This robot head squeaks when its top is pressed. You are designing the shell; heights are from its flat underside.

- A plug, 31.9 mm across, fills the bottom 20 mm and carries the neck stud.
- The button has a skirt 29.2 mm across, from 25 to 42 mm up at rest, and a 19 mm stem rising to 59.5 mm. It travels 5 mm down, must not jam under an off-centre finger, and must stay in when pulled upward with 90 N.
- A nose and two ears are pegs 8.9 mm across with 9 mm to bury, 90° apart. They too must hold 90 N.

The neck's rim bears on the plug, not on the shell. Total depth including the 6 mm nose may be 75 mm. The shape should say "surprised". Yearly need: 20,000.

Round suits surprise, and it suits a lathe: the shell is a beech ball turned and bored on one axis, then drilled for the pegs.

Its 60 mm diameter is built up from inside. The button's chamber has a radius of 15 mm, a peg hole with its drill point takes 11.7 mm, and just over 3 mm of wood stays between them. With the nose it is 66 mm deep.

The bores step inward from below: 32 mm for the plug, 30 mm for the skirt up to 42 mm, then 19.5 mm for the stem. That last step is a ledge which catches the skirt, so the button can't be pulled out. The 19.5 mm bore guides the stem over 5.7 mm, and above it the hole opens to 21 mm.

The ball's centre is 23 mm up. That leaves a flat underside 38.5 mm across, with a ring of wood about 3 mm wide round the plug's hole.

The part in build123d (millimetres):

```python
"""Surprised head."""

import math
from build123d import *

LEAD, SMALL_LEAD = 0.5, 0.3  # lead-in chamfers
DRILL_POINT = 118
BELOW = (Align.CENTER, Align.CENTER, Align.MAX)
PEG_D = 9
PEG_IN = 9  # bare wood, for the glue
BALL_D, BALL_CENTRE, BALL_H = 60, 23, 50.7
BUTTON_HOLE_D = 21
GUIDE_D, GAP_DEPTH = 19.5, 3  # below the open gap the hole closes in and guides the stem
CHAMBER_D = 30
CHAMBER_TOP = 42
PLUG_D = 32
PLUG_H = 20


def facing(origin, normal):
    return Location(Plane(origin, z_dir=normal))


def peg_places(out, z, lean=0):
    """The nose, the right ear and the left ear, on faces that lean back by lean."""
    return [Rot(0, 0, turn) * Pos(0, -out, z) * Rot(90 - lean, 0, 0) for turn in (0, -90, 90)]


UNDERSIDE = facing((0, 0, 0), (0, 0, -1))
BALL_PEGS = peg_places(BALL_D / 2, BALL_CENTRE)


def point_length(d):
    return d / 2 / math.tan(math.radians(DRILL_POINT / 2))


def bore(d, depth, lead=LEAD, pointed=False):
    """Cuts a blind hole down from each of the current places: flat from a Forstner bit, or pointed from a twist drill."""
    Cylinder(d / 2, depth, align=BELOW, mode=Mode.SUBTRACT)
    if lead:
        Cone(d / 2 - lead, d / 2 + lead, 2 * lead, align=BELOW, mode=Mode.SUBTRACT)
    if pointed:
        with Locations((0, 0, -depth)):
            Cone(0, d / 2, point_length(d), align=BELOW, mode=Mode.SUBTRACT)


with BuildPart() as head:
    with Locations((0, 0, BALL_CENTRE)):
        Sphere(BALL_D / 2, rotation=(0, 0, 90))
    split(bisect_by=Plane.XY)
    split(bisect_by=Plane.XY.offset(BALL_H), keep=Keep.BOTTOM)
    with Locations(UNDERSIDE):
        bore(PLUG_D, PLUG_H)
        bore(CHAMBER_D, CHAMBER_TOP, lead=0)
        bore(GUIDE_D, BALL_D, lead=0)
    with Locations((0, 0, BALL_H)):
        bore(BUTTON_HOLE_D, GAP_DEPTH, lead=0)
    with Locations(*BALL_PEGS):
        bore(PEG_D, PEG_IN, SMALL_LEAD, pointed=True)

result = head.part
```
